Design the upper bearing for the output shaft of a small servo, 50,000 a year. z = 0 is the bottom of its seat; the shaft's axis is the centre.

- Shaft: acetal, 6.0 mm. It can swing 100° each way at up to 600°/s and pushes sideways with up to 82 N at stall, but at most 59 N toward the gear wheel named below. Play once fitted: 0.05 to 0.08 mm.
- Seat in the plastic cover: 9.13 mm bore, 2.5 mm deep, with a pocket 1.6 mm wide and 2.3 mm high reaching 5.2 mm from the axis.
- A gear wheel 10.95 mm across turns beside the shaft, on an axis 8.75 mm away and opposite the pocket. Its top is at z = 1.3, and it cuts into the space of the seat.
- The shaft's gear carries a heel that runs just below z = 0 and must be kept down by this part.
- No oiling in service; 0 to 40 °C.

A plain ring 2.5 mm high would hit the neighbouring wheel, whose edge comes within 3.3 mm of the shaft's axis. So only the top 0.9 mm is a full ring, 0.3 mm above the wheel. Below it a 280° skirt continues round the free side, about 0.5 mm clear of the wheel's teeth.

The gap must face the wheel, so a key 1.5 mm wide clocks the bush in the cover's pocket.

Bronze powder suits this stepped shape: two lower punches form skirt and ring, and the pores hold oil for life. The chamfers end in 0.1 mm lands, because a punch with a feather edge would chip.

The outside is 9.2 mm, which gives 0.07 mm of interference. The plastic seat is far softer than the bronze and takes nearly all of that, so pressing closes the bore by 0.01 mm at most. A bore of 6.1 mm would end at 6.09 or more, and its play of at least 0.09 mm would miss the 0.08 allowed. So the bore is 6.07 mm, which leaves 0.06 to 0.07 mm of play. At 82 N the skirt carries 82 / (6 × 2.3) = 6 MPa; toward the gap the ring alone takes 59 / (6 × 0.7) = 14 MPa.

CAD program (CadQuery, mm):

```python
"""Output bush. Oil-filled upper bearing of the output gear, clocked in its seat by a key; each chamfer ends in a land for the punch"""

import cadquery as cq

CLEARANCE = 0.3
GEAR_1_FACE, GEAR_2_FACE, GEAR_3_FACE, PINION_4_FACE = 0.8, 1.3, 2.9, 3.7
GEAR_1_Z = 17.7
GEAR_2_Z = OUTPUT_Z = GEAR_1_Z + GEAR_1_FACE + CLEARANCE
PINION_4_Z = GEAR_2_Z + GEAR_2_FACE + CLEARANCE
OUTPUT_FACE = PINION_4_Z + PINION_4_FACE - OUTPUT_Z
GEAR_3_Z = OUTPUT_Z + OUTPUT_FACE + CLEARANCE
GEAR_TOP_Z = GEAR_3_Z + GEAR_3_FACE
BUSH_Z = 26.0
BUSH_L = 2.5
BUSH_D = 9.2
BUSH_BORE = 6.07  # pressing the bush in closes it by 0.01 at most
RING_Z, SKIRT_ANGLE = GEAR_TOP_Z + CLEARANCE, 280
BUSH_CHAMFER = 0.2
BUSH_LAND = 0.1
BUSH_KEY_W = 1.5
BUSH_KEY_R = 5.1

bore_r, outer_r, edge = BUSH_BORE / 2, BUSH_D / 2, BUSH_LAND + BUSH_CHAMFER


def turned(z, angle):
    return (
        cq.Workplane("XZ")
        .polyline([(bore_r, z + BUSH_CHAMFER), (bore_r + BUSH_LAND, z + BUSH_CHAMFER), (bore_r + edge, z), (outer_r, z),
                   (outer_r, BUSH_L - BUSH_CHAMFER), (outer_r - BUSH_LAND, BUSH_L - BUSH_CHAMFER), (outer_r - edge, BUSH_L), (bore_r, BUSH_L)])
        .close()
        .revolve(angle, (0, 0, 0), (0, 1, 0))
        .rotate((0, 0, 0), (0, 0, 1), -SKIRT_ANGLE / 2)
    )


key = (
    cq.Workplane("XY", origin=(outer_r - edge, 0, 0))
    .box(BUSH_KEY_R - outer_r + edge, BUSH_KEY_W, BUSH_L - BUSH_CHAMFER, centered=(False, True, False))
)

result = turned(RING_Z - BUSH_Z, 360).union(turned(0, SKIRT_ANGLE)).union(key)
```
